High in the triangular gable of a substation roof, one horizontal board covers the steel gable plate. Its middle line lies 248 mm above the roof's base; another board, 95 mm wide, lies 146 mm lower. The sloping trims at both sides meet at a height of 320 mm in the middle and fall by 245 mm per metre. They have a 30 mm slot behind their lower lip, and a board may run into it up to 650 mm from the middle. Two 3.5 mm wood screws come from behind, 200 mm to either side of the middle, and bite 16 mm deep. The board is exposed to rain and sun and swells with the seasons. Two gables per station make 400 boards a year.

Wood moves across its grain, so the fixing decides this board. Both screws lie on its middle line, and it can swell up and down from there without splitting.

It is treated pine, 95 x 20 mm, to match the board below and leave 51 mm between them. At 20 mm it enters the trims' 30 mm slot. I cut it square to 1,150 mm. The trim's edge crosses the board's lower edge about 487 mm from the middle, so each end disappears by 88 mm there and needs no slanted cut.

The front's long edges are bevelled by 3 mm. From the back come two blind pilots of 2.2 mm, 16.5 mm deep for screws that bite 16 mm. Nearly 3 mm of wood stays in front of the drill's tip, so no water gets in round a screw.

CAD program (OpenSCAD, mm):

```openscad
// Upper gable slat.

$fn = 96;

SLAT_W = 95;
SLAT_T = 20;
SLAT_EDGE = 3;
SLAT_PILOT = [2.2, 16.5];  // diameter, depth
GABLE_SLAT_L = [2300, 1150];
GABLE_SCREW_X = [[200, 750], [200]];
eps = 0.01;

// A planed board along z, its back on y = 0.
module slat(length) {
    w = SLAT_W / 2;
    linear_extrude(length)
        polygon([
            [-w, 0],
            [-w, -SLAT_T + SLAT_EDGE],
            [-w + SLAT_EDGE, -SLAT_T],
            [w - SLAT_EDGE, -SLAT_T],
            [w, -SLAT_T + SLAT_EDGE],
            [w, 0]
        ]);
}

// Blind holes for the screws in a slat's back, at these x and z.
module pilots(spots) {
    d = SLAT_PILOT[0];
    depth = SLAT_PILOT[1];
    for (p = spots)
        translate([p[0], 0, p[1]])
            rotate([90, 0, 0])
                rotate_extrude()
                    polygon([[0, -eps], [d / 2, -eps], [d / 2, depth], [0, depth + 0.3 * d]]);
}

// The lower board (0) or the upper one (1).
k = 1;

difference() {
    slat(GABLE_SLAT_L[k]);
    pilots([for (x = GABLE_SCREW_X[k], side = [-1, 1]) [0, GABLE_SLAT_L[k] / 2 + side * x]]);
}
```
